- Job: stop a steel jaw from rolling about its round rod, by sliding along a fixed steel tongue.
- It sits in a slot of the jaw, 19 mm wide and open at the top. The slot's floor (datum) is 9 mm long in the direction of travel, with a 5 mm hole, 5 mm deep, in its middle.
- The tongue is 15 mm wide and 2.5 mm thick, with milled edges; its underside runs 5 mm above the floor.
- Side play on the tongue: 0.1 mm a side at most.
- Side force up to 32 N, strokes of 10 mm at up to 200 mm/s, no regular greasing.
- Nothing may stand above the tongue's top face.
- 300 a year.

Steel on steel without grease would gall, so the shoe is acetal. It is a small block with one channel, which is quick to mill.

The block is 9 mm long and 18.94 mm wide, a close fit in the jaw's slot, and 6.3 mm high, which ends 1.2 mm below the tongue's top. The channel is 15.16 mm wide, so the tongue has 0.08 mm a side. Each side wall is 1.9 mm thick and backed by the jaw. Seated, the walls meet the lowest 1.3 mm of the tongue's edges: 32 N on 9 × 1.3 mm is 2.7 MPa, which is light for acetal.

A 5.1 mm peg, 4 mm long, is pressed into the jaw's 5 mm hole, so no screw is needed. The channel's floor lies 1 mm below the tongue, so the tongue's underside never rubs. If the peg ever loosens, the shoe can lift by only that 1 mm, and the peg stays in its hole.

That lift sets the block's height. A block 7.5 mm high, level with the tongue's top face, would stand 1 mm above it when lifted, where nothing may stand, and even seated it would have no margin for tolerances. At 6.3 mm, a lifted shoe stays 0.2 mm below the tongue's top.

The model, in CadQuery:

```python
"""Guide shoe. Slides on the tongue and keeps the moving jaw from turning; the tongue in turn keeps it on its peg. The underside lies on z = 0."""

import cadquery as cq

EDGE = 0.3
FOOT_Z = 27
FORK_GAP = 19
LEG_T = 9
ARM_Z = 19.5
GUIDE_PLAY, GUIDE_UNDER = 0.08, 1  # in the shoe, beside and under the tongue
SHOE_PLAY = 0.06
SHOE_H = 6.3  # even lifted by GUIDE_UNDER, the shoe stays below the tongue's top
PEG_D = 5
PEG_TIGHT = 0.1
PEG_L = 4
FRONT_T = 2.5
TONGUE_W = 15
GUIDE_W, GUIDE_Z = TONGUE_W + 2 * GUIDE_PLAY, FOOT_Z - FRONT_T - GUIDE_UNDER  # the tongue's channel in the shoe

peg = PEG_D + PEG_TIGHT
channel = (
    cq.Workplane("XY")
    .workplane(offset=GUIDE_Z - ARM_Z)
    .rect(LEG_T, GUIDE_W)
    .extrude(FOOT_Z)
)
shoe = (
    cq.Workplane("XY")
    .rect(LEG_T, FORK_GAP - SHOE_PLAY)
    .extrude(SHOE_H)
    .cut(channel)
    .union(cq.Workplane("XY").circle(peg / 2).extrude(-PEG_L))
    .faces("<Z")
    .edges()
    .chamfer(2 * EDGE)
)

result = shoe
```
